Two of these, one above the other, form the rear half of a TV mount's folding arm. Each turns on two upright axes 222 mm apart, the first at the wall and the second at the elbow. At each axis a bush 14.04 mm in diameter and 30 mm long is pressed in, and must end flush with the arm's top and bottom so that it takes the clamping force. To clear the wall fixing, nothing may reach more than 11.5 mm sideways from the line between the axes; a plastic cap will close each end, its floor 10.7 mm past the axis. The arm carries 880 N of pull or push when straight, and 23 N m of twist when the elbow is square. Its half of the screen's weight, 98 N, also bends it in the upright plane, by 98 × 222 / 2 = 11 N m at each axis. It is used indoors, and 200,000 are needed a year.

Twist calls for a closed section, and the flush bush sets the height at 30 mm. A welded mild steel tube of 30 x 20 x 1.5 mm fits the side limit with 1.5 mm to spare. Under 23 N m its walls see 23,000 / (2 × 525 × 1.5) = 15 MPa in shear.

The bush seats are 14 mm holes through top and bottom, which leave 3 mm to each side of the tube. Pull on that net section of about 94 mm² is 9 MPa. Its modulus against upright bending is about 510 mm³, so the 11 N m add 11,000 / 510 = 22 MPa: 31 MPa in all, where mild steel yields at 235. The tube runs 10.2 mm past each axis, so 3.2 mm of metal stands beyond each hole, and the length is 242.4 mm.

It is sawn, then drilled and reamed through both walls in one jig, so that each bush stands square and the two axes are parallel. The seats are masked when the tube is powder coated.

The model, in FreeCAD:

```python
"""Rear tube."""

import FreeCAD as App
import Part
from FreeCAD import Vector

TUBE_W, TUBE_H, TUBE_WALL, TUBE_R = 20, 30, 1.5, 2.5
REAR_SPAN = 222
BUSH_D = 14
CAP_NOSE = 12
CAP_END = 1.3
SAW_PLAY = 0.5  # a tube that is sawn long or short still fits
CAP_FLOOR = CAP_NOSE - CAP_END
TUBE_OVER = CAP_FLOOR - SAW_PLAY
start = -TUBE_OVER
end = REAR_SPAN + TUBE_OVER
holes = [(0, BUSH_D), (REAR_SPAN, BUSH_D)]


def rounded_bar(width, height, radius):
    bar = Part.makeBox(
        width, end - start, height, Vector(-width / 2, start, -height / 2)
    )
    long_edges = [e for e in bar.Edges if e.BoundBox.YLength > 1]
    return bar.makeFillet(radius, long_edges)


tube = rounded_bar(TUBE_W, TUBE_H, TUBE_R).cut(
    rounded_bar(TUBE_W - 2 * TUBE_WALL, TUBE_H - 2 * TUBE_WALL, TUBE_R - TUBE_WALL)
)
for y, diameter in holes:
    tube = tube.cut(Part.makeCylinder(diameter / 2, TUBE_H, Vector(0, y, -TUBE_H / 2)))

result = tube
Part.show(result)
```
